This part carries a plastic wheel on a 12 mm stainless shaft and passes 8 N m of peak torque, in mud that must be kept away from the shaft's seal. Take the inner face of the wheel's web as zero, outward positive. The web is 10 mm thick, with a 25 mm bore and four 5.5 mm holes on a 46 mm circle; the shaft has a 15 mm shoulder at -5 mm and a 4 mm cross hole at +5 mm; the fixed bearing housing, 34 mm in diameter, ends at -6 mm with the seal in its mouth. The wheel has to come off with a hex key, and 100 hubs are made a year.

Torque enters by a cross pin and leaves by four screws. The pin sits in the 24.9 mm pilot that centres the wheel, so the fitted wheel covers its ends and it cannot work out. A 24 mm pin bears on 6 mm of aluminium at each side: 8 N m at a mean radius of 9 mm is 444 N a side, or 19 MPa.

The flange is 58 mm wide and 11 mm thick, with four M5 threads right through. Each screw sees 8/(4 x 0.023) = 87 N.

Its back is hollowed 35.5 mm wide and 6 mm deep. The skirt this leaves overlaps the housing by 5 mm with a gap of 0.75 mm, which is packed with grease and keeps weed and silt off the seal.

The hub is turned from 6061-T6, with pilot, face and bore in one chucking so that the wheel runs true, and anodised.

CAD program (build123d, mm):

```python
"""Hub. Its skirt overlaps the housing by 5 and is packed with grease, so that weed and silt stay off the seal.

z points outward from the robot's centre plane; the inner face of the wheel's web, the brief's zero, is at z = 277.
"""

from math import cos, radians, sin
from build123d import *

WEB_T = 10
WHEEL_OUT_W = 287
WHEEL_PCD, PILOT_D = 46, 25
WEB_W = WHEEL_OUT_W - WEB_T
HUB_D, HUB_T, HUB_RECESS_D, HUB_RECESS, PILOT_L, PIN_D, PIN_W = 58, 11, 35.5, 6, 9.5, 4, 282
SHAFT_D = 12
HUB_SEAT_W = WEB_W - HUB_T + HUB_RECESS


def polar(r, angle, origin=(0, 0)):
    return origin[0] + r * cos(radians(angle)), origin[1] + r * sin(radians(angle))


def wide(size):
    return -size / 2, size / 2


def posts(points, d, z0, z1, mode=Mode.ADD, plane=Plane.XY):
    with Locations(*[plane.location * Pos(x, y, (z0 + z1) / 2) for x, y in points]):
        Cylinder(d / 2, z1 - z0, mode=mode)


def holes(points, d, z0, z1, plane=Plane.XY):
    posts(points, d, z0, z1, Mode.SUBTRACT, plane)


def outline(points, radius=0, plane=Plane.XY):
    with BuildSketch(plane) as sketch:
        with BuildLine():
            Polyline(*points, close=True)
        make_face()
        if radius:
            fillet(sketch.vertices(), radius)
    return sketch.sketch


def lathe(points):
    """Revolves a profile of (diameter, z) about z."""
    revolve(outline([(d / 2, z) for d, z in points], plane=Plane.XZ), Axis.Z)


PILOT_FIT = PILOT_D - 0.1
HUB_PILOT = [(PILOT_FIT - 1, WEB_W + PILOT_L), (PILOT_FIT, WEB_W + PILOT_L - 0.5), (PILOT_FIT, WEB_W)]
HUB_RIM = [(HUB_D - 2, WEB_W - HUB_T), (HUB_D, WEB_W - HUB_T + 1)]
HUB_SKIRT = [(HUB_RECESS_D, WEB_W - HUB_T), (HUB_RECESS_D, HUB_SEAT_W), (SHAFT_D + 1, HUB_SEAT_W), (SHAFT_D, HUB_SEAT_W + 0.5)]

back, tip = WEB_W - HUB_T, WEB_W + PILOT_L
with BuildPart() as hub:
    lathe([*HUB_SKIRT, (SHAFT_D, tip), *HUB_PILOT, (HUB_D, WEB_W), *HUB_RIM[::-1]])
    holes([polar(WHEEL_PCD / 2, a) for a in range(0, 360, 90)], 5, back, WEB_W)
    holes([(0, PIN_W)], PIN_D, *wide(PILOT_D), Plane.XZ)

result = hub.part
```
